- With a twin facing it, this piece joins a hoist's top hook to its frame. The hook turns in the pair; the pair swings on the frame's pin.
- Datum: on the hook's axis, 14 mm below its collar. The joint between the twins is the plane through that axis.
- Hook: shoulder at the datum, about 32 mm across; neck 22 mm, with 2 mm radii at both ends; collar 30 mm, its underside a shallow cone from 14 to 15.2 mm, its top at 25 mm.
- Frame pin: 17.8 mm, square to the joint, 39 mm up. It rests in two plates 48 mm apart, and the pair should stay centred between them.
- The chain runs past 21 mm beyond the pin's centre.
- Pull on the pair: 31.4 kN rated, 47 kN without set, 126 kN without breaking.
- The hook can be changed with hand tools.
- 12,000 a year; outdoors, down to -30 °C.

A collar trapped in a split housing needs no nut on the hook, so each half is forged with half the seat in its joint face. All of it then draws from one parting plane, with 6° of draft.

The collar bears on the cone outside the neck's radii, about 182 mm² for the pair: 173 MPa at the rating and 690 MPa at four times. That calls for 42CrMo4, hardened to about 34 HRC, which also stays tough in the cold.

The body is 38 mm wide and 20 mm thick. Beside the 18 mm eye the two halves keep about 720 mm², only 44 MPa. The end is rounded and stops 18.5 mm past the pin, clear of the chain.

A boss round the eye rises to 23.5 mm, so the pair fills 47 of the 48 mm. This centres it and carries the pull a little nearer the plates, but the pin still bends. With the pull spread evenly over the 47 mm, and plates 6 mm thick, it sees about 430 MPa at the rating and 650 MPa at 47 kN, so it too must be of hardened steel.

Wings 8 mm thick, 72 mm across, take two M6 screws beside the hook's neck. With the frame pin out, undoing them frees the hook.

CAD program (FreeCAD, mm):

```python
"""Top yoke."""

import math

import FreeCAD as App
import Part
from FreeCAD import Vector

INNER_Z = 24
TOP_PIN_D = 18
NECK_R = 2
SHOULDER_R = 16
SHANK_D, COLLAR_D, COLLAR_Y, COLLAR_H, COLLAR_CONE = 22, 30, 14, 11, 1.2
YOKE_W, YOKE_T, WING_T, DRAFT, YOKE_HOLE = 38, 20, 8, 6, 6.4
TOP_EYE, TOP_SCREWS = 39, [(-26, 11), (26, 11)]
TOP_WING = [(36, 1, 9), (36, 17, 9), (15, 44, 3)]
EYE_BOSS_R, EYE_BOSS_T = 14, INNER_Z - 0.5  # centres the top yoke between the plates


def mirrored(half):
    """Corners of the right half, followed by those of the left."""
    return half + [(-x, *rest) for x, *rest in half[::-1] if x]


def outline(corners, z=0, inset=0):
    """A closed wire from corners (x, y) or (x, y, radius).

    An inset needs a convex outline with all corners rounded.
    """
    points = []
    for i, (x, y, *radius) in enumerate(corners):
        corner = Vector(x, y, z)
        if not radius:
            points.append([corner])
            continue
        r = radius[0]
        before = (Vector(*corners[i - 1][:2], z) - corner).normalize()
        after = (Vector(*corners[(i + 1) % len(corners)][:2], z) - corner).normalize()
        half = before.getAngle(after) / 2
        inward = (before + after).normalize()
        centre = corner + inward * (r / math.sin(half))
        start = corner + before * (r / math.tan(half))
        end = corner + after * (r / math.tan(half))
        scale = (r - inset) / r
        points.append([
            centre + (start - centre) * scale,
            centre - inward * (r - inset),
            centre + (end - centre) * scale,
        ])

    edges = []
    for last, here in zip(points[-1:] + points[:-1], points):
        edges.append(Part.LineSegment(last[-1], here[0]).toShape())
        if len(here) == 3:
            edges.append(Part.Arc(*here).toShape())
    return Part.Wire(edges)


def turned(profile):
    """A round body about z from corners (r, z)."""
    face = Part.Face(outline(profile)).rotated(Vector(0, 0, 0), Vector(1, 0, 0), 90)
    return face.revolve(Vector(0, 0, 0), Vector(0, 0, 1), 360)


def pad(corners, height, edge, angle=DRAFT):
    """A drafted pad with a rounded top edge."""
    inset = height * math.tan(math.radians(angle))
    body = Part.makeLoft([outline(corners), outline(corners, height, inset)], True, True)
    return body.makeFillet(edge, [e for e in body.Edges if e.CenterOfMass.z > height - 0.01])


def collar_seat():
    neck, collar, top = SHANK_D / 2 + 0.5, COLLAR_D / 2 + 0.6, COLLAR_Y + COLLAR_H
    seat = [(0, -1), (neck + 3, -1), (neck, 2), (neck, COLLAR_Y, NECK_R), (collar, COLLAR_Y + COLLAR_CONE), (collar, top + 0.3, 1.5), (8, top + 2.5), (0, top + 3.7)]
    body = turned(seat).rotated(Vector(0, 0, 0), Vector(0, 0, 1), 90)
    return body.rotated(Vector(0, 0, 0), Vector(1, 0, 0), -90)


def yoke_forging(eye, over, wing):
    """Half a yoke, its joint face on z = 0."""
    yoke = pad(mirrored([(YOKE_W / 2, 6, 6), (YOKE_W / 2, eye + over, YOKE_W / 2 - 1)]), YOKE_T, 3)
    yoke = yoke.fuse(pad(mirrored(wing), WING_T, 1.5)).removeSplitter()
    # the inner corner between the wing's top and the yoke's sides
    inner = [
        e for e in yoke.Edges
        if abs(e.CenterOfMass.z - WING_T) < 0.01
        and abs(e.CenterOfMass.x) < YOKE_W / 2
        and e.CenterOfMass.y > 6
    ]
    yoke = yoke.makeFillet(1.5, inner)
    shoulder = Part.Face(outline([(SHANK_D / 2, 0.5), (SHOULDER_R + 1, 2.3, 1.5), (SHOULDER_R + 1, 12), (SHANK_D / 2, 12)]))
    shoulder = shoulder.revolve(Vector(0, 0, 0), Vector(0, -1, 0), 180)
    return yoke.fuse(shoulder).removeSplitter().cut(collar_seat())


TOP_HOLES = [((0, TOP_EYE), TOP_PIN_D)] + [(at, YOKE_HOLE) for at in TOP_SCREWS]


def top_yoke_forging():
    yoke = yoke_forging(TOP_EYE, 18.5, TOP_WING)
    boss = turned([(0, YOKE_T - 1), (EYE_BOSS_R, YOKE_T - 1), (EYE_BOSS_R - 1, EYE_BOSS_T, 1), (0, EYE_BOSS_T)])
    return yoke.fuse(boss.translated(Vector(0, TOP_EYE, 0))).removeSplitter()


piece = top_yoke_forging()
for (x, y), d in TOP_HOLES:
    piece = piece.cut(Part.makeCylinder(d / 2, EYE_BOSS_T + 2, Vector(x, y, -1)))

result = piece
Part.show(result)
```
